Design the hub that ties a brake's friction disc to a motor shaft. It is fitted last, from the rear, when the disc is already caged in the brake. Distances count rearward from a shaft shoulder, 11.8 mm across, that stops it.

- Shaft seat: 10.02 mm across and 9 mm long, on which a 1 mm circlip must also find room behind the hub. A 3 x 3 x 6 mm key, its middle at 3.5 mm, stands 1.2 mm out of the shaft.
- Disc: 2 mm thick steel with a square hole of 20.06 mm, corners rounded to 2 mm. It lies from 1.0 to 3.0 mm, floats 0.2 mm forward when the brake opens, and moves rearward as it wears.
- Before fitting, the disc can lie 1.03 mm off centre.
- Total play between disc and hub: 0.6° at most, yet the disc must slide.
- 4.1 N m in both directions, at up to 120 °C.
- 20,000 a year.

The disc's hole asks for a square: 20 mm across flats, with 3 mm corner radii that keep clear of the hole's 2 mm ones. Square, bore and keyway all run one way, so the hub is pressed and sintered in steel. The bore is then reamed, and the flats are finished to between 20.00 and 20.02 mm across, because they set the play: at 20.00 mm, 0.03 mm a side over a 7 mm half-flat gives 0.49° in all. At 19.98 mm it would be 0.65°, too much.

The bore is 10 mm, a press fit of 0.02 mm on the shaft, with the key behind it. The keyway points at a flat and leaves 3.6 mm of metal above it.

The front edge has a 1.2 mm taper at 45°, to centre the disc as the hub goes in. A disc 1.03 mm off centre toward a flat, less the 0.03 mm of play, needs 1.0 mm; with a taper of 0.8 mm, the hub's edge would land 0.2 mm on the disc's face and jam. Behind the 1.2 mm taper, a new disc rides on 1.8 mm of flat with the brake closed and 1.6 mm when it has floated forward, and wear only moves it a little further onto the flats. With 7 mm of length, the circlip has room behind.

The model, in build123d:

```python
"""Brake hub."""

from build123d import *

LEAD_IN = 0.5
SLIP = 0.02
HUB_SEAT_D = 10
SMALL_KEY_W = 3
SMALL_KEYWAY_H = 1.4
HUB_L = 7
HUB_AF = 20
HUB_R = 3
HUB_LEAD = 1.2  # a disc 1.03 mm off centre needs 1.0


def section(corners, plane=Plane.XZ):
    """A closed outline through (radius, z) corners; a third number rounds that corner."""
    with BuildSketch(plane) as outline:
        Polygon(*[corner[:2] for corner in corners], align=None)
        for r, z, *radius in corners:
            if radius:
                fillet(outline.vertices().sort_by_distance((r, z, 0))[0], radius[0])
    return outline.sketch


def mouth(d, z, way=1):
    """Corners of the lead-in of a bore that starts at z."""
    return [(d / 2 + LEAD_IN, z), (d / 2, z + way * LEAD_IN)]


def keyed_bore(d, undersize=0.0):
    with BuildSketch() as bore:
        Circle((d - undersize) / 2)
        Rectangle(SMALL_KEY_W + SLIP, d / 2 + SMALL_KEYWAY_H, align=(Align.CENTER, Align.MAX))
    return bore.sketch


def countersinks(d, length):
    """The lead-ins at both ends of a bore."""
    return [section([(0, z), *mouth(d, z, way), (0, z + way * LEAD_IN)]) for z, way in ((0, 1), (length, -1))]


def hub_blank(stock=0.0):
    """The square, with that stock round it, and the taper that centres the disc as the hub goes in."""
    with BuildPart() as blank:
        with BuildSketch():
            RectangleRounded(HUB_AF + 2 * stock, HUB_AF + 2 * stock, HUB_R + stock)
        extrude(amount=HUB_L)
        chamfer(blank.faces().sort_by(Axis.Z)[0].edges(), HUB_LEAD + stock)
    return blank.part


with BuildPart() as hub:
    add(hub_blank())
    extrude(keyed_bore(HUB_SEAT_D), amount=HUB_L, mode=Mode.SUBTRACT)
    for lead_in in countersinks(HUB_SEAT_D, HUB_L):
        revolve(lead_in, Axis.Z, mode=Mode.SUBTRACT)

result = hub.part
```
